The two largest joints of a 30 kg robot arm each have an open rear end, with a drive board behind it. This part closes that end. Heights count along the joint's axis from the middle of the side branch.

- The housing's rim is a slanted plane. It crosses the axis at 100 mm and rises 16° toward the branch.
- The housing is 204 mm across at a height of 80 mm, with a 7 mm wall; the outside should run on smoothly.
- Six M5 threads, parallel to the axis, open in the rim on a radius of 91 mm, the first 30° from the branch.
- Board and plugs reach a height of 112.5 mm.
- The board's transistors give off their heat 29 mm beside the axis, and it has to leave through this part.
- Sealed to IP65, and opened for service.
- 1000 a year.

The part is a thin bowl that must conduct heat, and 1000 a year pay for a die, so I die-cast it in A380 with a 4 mm wall. Toward the crown it is thinner: 2.6 mm above the ledge at 132 mm, 3.4 mm under the sunk field on top, and 1.8 mm round the two notches nearest the branch. Its outside narrows toward the crown at 155 mm, so it leaves the die; the flat inside of the crown gives a heat-conducting block a face to bond to.

Because the rim slants, the bowl is far deeper on the side away from the branch. I still want one short screw for all six places. Each head therefore seats 7 mm above the rim, at the bottom of a slightly tapered well below a notch in the edge. An M5 × 16 then has 9 mm of thread everywhere.

For the seal, the rim has a recess 1.2 mm deep inside a 1.5 mm lip. The lip stands metal on metal, so a 1.5 mm gasket is always squeezed by a fifth, however hard the screws are pulled. The screws pass inside the lip, so the gasket needs an eye round each of them, or water would run in through the wells. The rim is faced after casting, and the recess is milled in the same clamping: it is square to the slanted rim, and if cast it would catch in the die by 0.3 mm on the side away from the branch. The cap is powder-coated, with the rim and the flat inside of the crown kept bare.

CAD program (build123d, mm):

```python
"""Shoulder cap."""

import math
from types import SimpleNamespace as Sizes
from build123d import *

CLEAR = {3: 3.4, 4: 4.5, 5: 5.5, 6: 6.6, 8: 9, 10: 11, 12: 13.5}
HEAD = {3: 5.5, 4: 7, 5: 8.5, 6: 10, 8: 13, 10: 16, 12: 18}
SHOULDER_SEAM = Sizes(name="Shoulder", rim=194, ring=3, band=22, band_thick=2.5, spigot=174, depth=25, bore=138, screw=8, screw_length=16, screws=12, sunk=0.5, dowel=(6, 14), dowel_r=78)
TURNING_SEAL = Sizes(section=3.5, wide=3.5, step=0.5, lip=0.2, gap=0.3)  # a lip seal on a step in the housing's mouth; it runs on the hard-anodised output flange
LARGE = Sizes(name="Large", tube=36, tube_bore=32, tube_bearing=(35, 44, 5), shaft_bore=38, bearing=(50, 65, 7), clutch=45, flats=43, groove=(42.5, 1.85), circlip=1.75, washer=60, spring_high=1.7,
              ratchet=(68, 76), teeth=4, pin_r=41, encoder=62, post_r=44, plate=(66, 102), board=112, board_flat=47, amps=85, plug_amps=90,
              power_plug=(14, 20, 10), control_plug=(12, 9, 7), motor_plug=(13, 32, 10), tube_plug_r=23, tube_plug_angle=82, branch_plug_x=41,
              leads=Sizes(d=4.6, hole=5.5, pitch=8, r=45, shift=-4.5, board_r=52.5), transistors=Sizes(y=-28.75, rows=7.5, pitch=11), heat_bridge=(30, 15),
              lanes={"plus": (2, -8.5), "minus": (2, -1), "control": (3, 6), "fieldbus": (-2, 9), "camera": (-7, -5)})
CASING_WALL = 10  # the motor casing's rear wall; the heights below count from its outer face
CLUTCH_Z = 4
FRICTION_PLATE = 1.5
RATCHET_THICK = 2.5
CLUTCH_SPRING_Z = CLUTCH_Z + 2 * FRICTION_PLATE + RATCHET_THICK
LOW_POST, HIGH_POST = 10, 20  # M3 standoffs under the brake plate and under the board
BRAKE_PLATE_THICK = 3
BOARD_Z = LOW_POST + BRAKE_PLATE_THICK + HIGH_POST
GASKET_GAP = 1.2
CAP_LIP = 1.5


def joint_size(**sizes):
    """One size of joint, with the places along its axis: z = 0 where the branch leaves toward +x, the output at -z, the cap at +z."""
    j = Sizes(**sizes)
    j.mouth = -j.face + j.seam.ring + j.seam.band
    j.output = -j.face + j.seam.depth + j.web
    j.casing = j.output + j.gear.length
    j.seat = j.casing + j.casing_flange
    j.overhang = (j.motor.length - j.motor.stack) / 2
    j.stack = j.casing + 2 * j.hub.screw + 1 + j.overhang
    j.bearing = j.stack + j.motor.stack + j.overhang + 1.5
    j.rear = j.bearing + CASING_WALL
    j.tube_z = -j.face + j.seam.depth + 2
    j.tube_length = j.rear + BOARD_Z + 1 - j.tube_z
    j.seal_seat = j.gear.d + 2 * TURNING_SEAL.step
    j.track = j.seal_seat - 2 * TURNING_SEAL.section
    j.circlip = CLUTCH_SPRING_Z + j.kit.spring_high  # from the casing's rear face
    return j


SHOULDER = joint_size(
    name="Shoulder", seam=SHOULDER_SEAM, branch_seam=SHOULDER_SEAM, kit=LARGE, face=140, branch=127, branch_root=190, blend=18,
    barrel=[(103.5, -10), (102, 80)], top=155, top_d=191, top_tilt=0, top_round=8, ledge=1.4, split=100, slant=16, wall=7, cap_wall=4,
    cap_screw=5, cap_screw_length=16, cap_screws=6, cap_r=91, notch=25, web=13, ring_bore=145, ring_thick=18, casing_d=125, casing_flange=8, casing_dowel=(4, 14), casing_dowel_r=82, cable_x=72, cable_z=34,
    gear=Sizes(name="Shoulder", size=50, ratio=160, rated=1096, peak=1534, momentary=3185, tilt=1800, grams=9000, d=184, length=80, recess=14, race=52, cup=63, rollers=6, teeth=127, pcd=164, screw=8, screw_length=90, screws=12, first=15,
               output_d=146, output_pcd=112, output_screw=10, output_length=25, output_screws=12, dowel=8),
    motor=Sizes(d=115, stack=54, length=67, gap_d=87, bore=72, rim=2.8, slots=24, torque=9.1, peak=21.5, rpm=2700, amps=60, grams=(1530, 300, 740)),
    hub=Sizes(d=98, pcd=86, screw=5, screw_length=12))
BADGE_DEPTH = 0.6
UP = (Align.CENTER, Align.CENTER, Align.MIN)
DOWN = (Align.CENTER, Align.CENTER, Align.MAX)


def polar(r, angle, z=0):
    return Rot(0, 0, angle) * Pos(r, 0, z)


def curved_section(curve):
    """The half section between the axis and a smooth curve of (r, z)."""
    with BuildSketch(Plane.XZ) as sketch:
        with BuildLine():
            Spline(*curve)
            Polyline(curve[-1], (0, curve[-1][1]), (0, curve[0][1]), curve[0])
        make_face()
    return sketch.sketch


def radius_at(curve, z):
    return Edge.make_spline([Vector(*p) for p in curve]).find_intersection_points(Axis((0, z, 0), (1, 0, 0)))[0].X


def holes(places, d, depth, tap=0, ream=False, sink=0, blind=False):
    """Equal holes that run down from their places. tap: the thread's pitch; sink: the countersink's diameter."""
    return Sizes(places=list(places), d=d, depth=depth, tap=tap, ream=ream, sink=sink, blind=blind)


def drill(*groups):
    """Cuts holes into the part that is being built. A blind thread is drilled three pitches deeper."""
    for h in groups:
        with Locations(*h.places):
            with Locations((0, 0, h.d / 2)):
                Cylinder(h.d / 2, h.depth + h.d / 2, align=DOWN, mode=Mode.SUBTRACT)
            if h.blind and h.tap:
                Cylinder((h.d - h.tap) / 2, h.depth + 3 * h.tap, align=DOWN, mode=Mode.SUBTRACT)
            if h.sink:
                with Locations((0, 0, 0.1)):
                    Cone(h.d / 2, h.sink / 2 + 0.1, (h.sink - h.d) / 2 + 0.1, align=DOWN, mode=Mode.SUBTRACT)


def barrel_curve(j, inset=0):
    """The barrel's line, run on past the cap's top."""
    points = [(j.seam.rim / 2, j.mouth), *j.barrel, (j.top_d / 2, j.top), (j.top_d / 2 - 2, j.top + 14)]
    return [(r - inset, z) for r, z in points]


def barrel(j, inset=0):
    with BuildPart() as part:
        revolve(curved_section(barrel_curve(j, inset)), Axis.Z)
    return part.part.rotate(Axis.Z, 180)


def leaning(z, angle):
    """A plane through the axis at z that rises toward the branch."""
    return Plane(Pos(0, 0, z) * Rot(0, -angle, 0))


def split_z(j, x):
    return j.split + x * math.tan(math.radians(j.slant))


def cap_screws(j):
    """For each screw of the cap: its angle, the height of the parting there, the height of its seat, the height of the notch over it."""
    found = []
    for k in range(j.cap_screws):
        angle = (k + 0.5) * 360 / j.cap_screws
        x = j.cap_r * math.cos(math.radians(angle))
        low, top = split_z(j, x), j.top + x * math.tan(math.radians(j.top_tilt))
        found.append((angle, low, low + j.cap_screw + 2, max(top - j.notch, low + j.cap_screw + 4)))
    return found


def notch_wide(j):
    return HEAD[j.cap_screw] + 3


def finger(r, angle, z, wide):
    """An outline with a round end at r that runs outward through the wall."""
    with BuildSketch(Plane(polar(r + wide, angle, z))) as sketch:
        SlotCenterToCenter(2 * wide, wide)
    return sketch.sketch


def cap_body(j, inset=0, narrower=0):
    with BuildPart() as body:
        add(barrel(j, inset + narrower))
        top = leaning(j.top - inset, j.top_tilt)
        split(bisect_by=top, keep=Keep.BOTTOM)
        fillet(body.faces().filter_by(GeomType.PLANE).sort_by(Axis.Z)[-1].edges(), max(j.top_round - inset, 2))
    return body.part


def cap_skin(j):
    """The cap's outside, with the ledge below its crown, the notches for its screws and the sunk round field on top."""
    with BuildPart() as skin:
        add(cap_body(j))
        if j.ledge:
            split(bisect_by=Plane.XY.offset(j.top - j.notch + 2), keep=Keep.BOTTOM)
            add(cap_body(j, narrower=j.ledge))
        for angle, _, seat, notch in cap_screws(j):
            loft([finger(j.cap_r, angle, notch, notch_wide(j)), finger(j.cap_r, angle, notch + 25, notch_wide(j) + 1.2)], mode=Mode.SUBTRACT)
            with Locations(polar(j.cap_r, angle, seat)):
                Cone(HEAD[j.cap_screw] / 2 + 0.35, HEAD[j.cap_screw] / 2 + 0.35 + (notch + 1 - seat) / 55, notch + 1 - seat, align=UP, mode=Mode.SUBTRACT)
        with Locations(leaning(j.top - BADGE_DEPTH, j.top_tilt).location):
            Cone(j.cap_r - 9, j.cap_r - 7, 2, align=UP, mode=Mode.SUBTRACT)
    return skin.part


def cap_room(j):
    with BuildPart() as room:
        add(cap_body(j, j.cap_wall))
        for angle, low, _, _ in cap_screws(j):
            loft([finger(j.cap_r, angle, low - 12, notch_wide(j) + 2.5), finger(j.cap_r, angle, low + 88, notch_wide(j) + 7.5)], mode=Mode.SUBTRACT)
    return room.part


def cap_holes(j):
    return [holes([polar(j.cap_r, angle, seat)], CLEAR[j.cap_screw], seat - low + 2) for angle, low, seat, _ in cap_screws(j)]


def rim_outline(j, inset):
    """The housing's slanted rim, in its own plane."""
    stretch, reach = 1 / math.cos(math.radians(j.slant)), j.top_d / 2 * math.tan(math.radians(j.slant))
    near, side, far = (radius_at(barrel_curve(j), j.split + k * reach) - inset for k in (1, 0, -1))
    with BuildSketch() as outline:
        with Locations(((near - far) / 2 * stretch, 0)):
            Ellipse((near + far) / 2 * stretch, side)
    return outline.sketch


j = SHOULDER

rim = leaning(j.split, j.slant)
with BuildPart() as cap:
    add(cap_skin(j))
    add(cap_room(j), mode=Mode.SUBTRACT)
    split(bisect_by=rim, keep=Keep.TOP)
    extrude(rim.offset(-1) * rim_outline(j, CAP_LIP), GASKET_GAP + 1, mode=Mode.SUBTRACT)  # recess for the gasket
    drill(*cap_holes(j))

result = cap.part
```
